The connector chamber at the back of a servo motor needs a lid that fitters can take off and that keeps out dust and splashes (IP54). Take the chamber's rear face as zero. That face is 95 mm square with its corners turned to 119.5 mm. It has a 72 mm bore, a corner groove with an O-ring of 72 x 1.5, and M4 threads 10 mm deep on a 100 mm circle at 45 degrees. Inside, the shaft's tail and the leads come to 2 mm below the face, within 62 mm diameter, and two cable ports in the chamber's wall start 3 mm below it. The machine's wall stands 21 mm behind the face. No working load reaches the lid. We need 400 a year.

With no load to carry, the lid only has to stay flat between four screws and press on its O-ring. A 4 mm aluminium plate does that. It is milled from both sides in two set-ups, which needs no special tool at 400 a year.

The outline follows the chamber's, so the edges line up. A spigot ring of 71.9 mm centres the lid with 0.1 mm of play and backs the O-ring from inside. It reaches 3 mm in, exactly to the edge of the cable ports, and is hollow to 64 mm so that shaft and leads keep their room.

The screws are countersunk. Sinks of 9.1 mm take M4 heads just below the surface and leave 1.7 mm of plate under the cone.

The model, in FreeCAD:

```python
"""Cover."""

import FreeCAD as App
import Part
from FreeCAD import Vector
from math import cos, hypot, radians, sin

EDGE = 0.3
LEAD_IN = 0.5
CLEARANCE = {2.5: 2.7, 3: 3.4, 4: 4.5}
CORNER_ANGLES = (45, 135, 225, 315)


def polar(r, angle):
    return r * cos(radians(angle)), r * sin(radians(angle))


BODY, BODY_D = 95, 119.5
COVER_T = 4
CHAMBER_D = 72
COVER_PCD = 100
COVER_M = 4
COVER_SINK_D = 9.1
COVER_SPIGOT_L, COVER_PLAY, COVER_HOLLOW_D = 3, 0.1, 64


def corners(points):
    """A turned outline with its chamfers worked out, as (diameter, z)."""
    out = []
    for k, (d, z, *size) in enumerate(points):
        if not size:
            out.append((d, z))
            continue
        for d2, z2, *_ in (points[k - 1], points[(k + 1) % len(points)]):
            share = size[0] / hypot((d2 - d) / 2, z2 - z)
            out.append((d + (d2 - d) * share, z + (z2 - z) * share))
    return out


def half_section(points):
    outline = [Vector(d / 2, 0, z) for d, z in corners(points)]
    return Part.Face(Part.makePolygon(outline + outline[:1]))


COVER_POINTS = [polar(COVER_PCD / 2, a) for a in CORNER_ANGLES]

square = Part.makeBox(BODY, BODY, COVER_T, Vector(-BODY / 2, -BODY / 2, 0))
cover = square.common(Part.makeCylinder(BODY_D / 2, COVER_T))
rims = [e for e in cover.Edges if abs(e.CenterOfMass.z - COVER_T / 2) > COVER_T / 4]
cover = cover.makeChamfer(EDGE, rims)

# spigot ring
spigot = half_section([
    (COVER_HOLLOW_D, 0),
    (COVER_HOLLOW_D, -COVER_SPIGOT_L),
    (CHAMBER_D - COVER_PLAY, -COVER_SPIGOT_L, LEAD_IN),
    (CHAMBER_D - COVER_PLAY, 0),
]).revolve(Vector(0, 0, 0), Vector(0, 0, 1), 360)
cover = cover.fuse(spigot).removeSplitter()

hole_r, sink_r = CLEARANCE[COVER_M] / 2, COVER_SINK_D / 2
sink_depth = sink_r - hole_r  # 90 degree countersink
for x, y in COVER_POINTS:
    cover = cover.cut(Part.makeCylinder(hole_r, COVER_T + 2, Vector(x, y, -1)))
    cover = cover.cut(Part.makeCone(hole_r, sink_r, sink_depth, Vector(x, y, COVER_T - sink_depth)))

result = cover
Part.show(result)
```
